- Seals the gap between a fixed dust shroud and the sanding platen that orbits above it.
- Datum: the ledge on the shroud, Z 0. From it rises a rim 68.8 x 115.8 mm, its ends bowed out by 1.4 mm; it is 1.8 mm thick and 2.2 mm high.
- The platen's flat, hard underside lies at Z 4.2 mm. It is 71.5 x 123.5 mm and runs round a circle of 1.5 mm radius at 10,000 rpm. Under load one corner may sink 0.3 mm.
- Openings in the platen sweep two areas, ±13 by ±52.5 mm and ±25.5 by ±49.5 mm; no seal may run over them.
- Suction inside is normally a few kPa, at worst 10 kPa. Friction must stay small.
- Fitted and replaced by hand. Dust inside, oily cloths outside, 0 to 45 °C. 200 needed yearly.

Oil from outside points to NBR, and a simple two-plate press mould suits the number.

The body is a band round the rim, 74.6 x 127.6 mm at its widest. A slot in its underside is 1.4 mm wide for the 1.8 mm rim, so it grips with 0.2 mm on each side and needs no glue. The band ends at Z 3.4. This leaves 0.8 mm to the platen, enough for the sinking corner.

A stiff band pressed on the platen would heat up, so only a thin lip touches. It is 0.72 mm thick (0.8 mm measured along Z, as it slopes at 27°), reaches 2.8 mm inward and rises to Z 4.8. The platen bends it down 0.6 mm, and it follows when a corner sinks or lifts a little. Its tip stays outside the swept openings.

The price is a light seal. Above an estimated 6 kPa, suction pulls the lip off the platen and lets air in, which I accept for low friction.

The part in build123d (millimetres):

```python
"""Skirt. Grips the shroud's rim. The platen bends its thin lip down with about 2 N; beyond 6 kPa of suction the lip lets air in."""

from build123d import *

HEIGHT = 117
FLANGE_T = 6
PLATE_T = 5
Z_HOUSING = FLANGE_T + PLATE_T
HOUSING_H = 71
HOOK_T, FOAM_T = 2, 5
Z_FOAM = HEIGHT - HOOK_T - FOAM_T
PLATEN_H = 11.5
Z_PLATEN = Z_FOAM - PLATEN_H
SHROUD_W = 70
SHROUD_L = 117
SHROUD_R = 5
SHROUD_BOW = 1.4
SHROUD_TAPER = 0.6
SKIRT_Z = 12.3
RIM_T = 1.8
RIM_H = 2.2
Z_SHROUD = Z_HOUSING + HOUSING_H
SKIRT_W, SKIRT_L, SKIRT_R, SKIRT_BOW, SKIRT_H = 74.6, 126, 11, 0.8, 3.4
SKIRT_UNDER, SKIRT_OVER = 1, 0.6
SKIRT_INNER_WALL, SKIRT_GRIP = 1.4, 0.2
LIP_REACH, LIP_T, LIP_BEND = 2.8, 0.8, 0.6
Z_SKIRT = Z_SHROUD + SKIRT_Z
LIP_TOP = Z_PLATEN + LIP_BEND - Z_SKIRT


def bowed(width, length, radius, bow, grow=0.0, z=0.0):
    """A rounded rectangle with bowed short sides, grown all round, at the height z."""
    x, y = width / 2 + grow, length / 2 + grow
    with BuildSketch(Plane.XY.offset(z)) as sketch:
        with BuildLine():
            Line((x, -y), (x, y))
            ThreePointArc((x, y), (0, y + bow), (-x, y))
            Line((-x, y), (-x, -y))
            ThreePointArc((-x, -y), (0, -y - bow), (x, -y))
        make_face()
        fillet(sketch.vertices(), radius + grow)
    return sketch.sketch


def rim_outline(grow=0.0, z=0.0):
    """The outside of the shroud's rim."""
    return bowed(SHROUD_W, SHROUD_L, SHROUD_R, SHROUD_BOW, grow - SHROUD_TAPER, z)


def lip_outline(reach, z):
    """The inside of the skirt, so far in along its lip."""
    return bowed(SHROUD_W, SHROUD_L, SHROUD_R + reach, SHROUD_BOW, -SHROUD_TAPER - RIM_T - SKIRT_INNER_WALL - reach, z)


band = lambda z, grow=0: bowed(SKIRT_W, SKIRT_L, SKIRT_R, SKIRT_BOW, grow, z)
with BuildPart() as part:
    loft([band(0, -SKIRT_UNDER), band(SKIRT_UNDER), band(SKIRT_H - SKIRT_OVER), band(SKIRT_H, -SKIRT_OVER)], ruled=True)
    loft([lip_outline(0, SKIRT_H), lip_outline(LIP_REACH, LIP_TOP)], ruled=True)
    loft([lip_outline(0, 0), lip_outline(0, SKIRT_H - LIP_T), lip_outline(LIP_REACH, LIP_TOP - LIP_T), lip_outline(LIP_REACH, LIP_TOP)], ruled=True, mode=Mode.SUBTRACT)
    with BuildSketch():
        add(rim_outline(-SKIRT_GRIP))
        add(rim_outline(SKIRT_GRIP - RIM_T), mode=Mode.SUBTRACT)
    extrude(amount=RIM_H, dir=(0, 0, 1), mode=Mode.SUBTRACT)

result = part.part
```
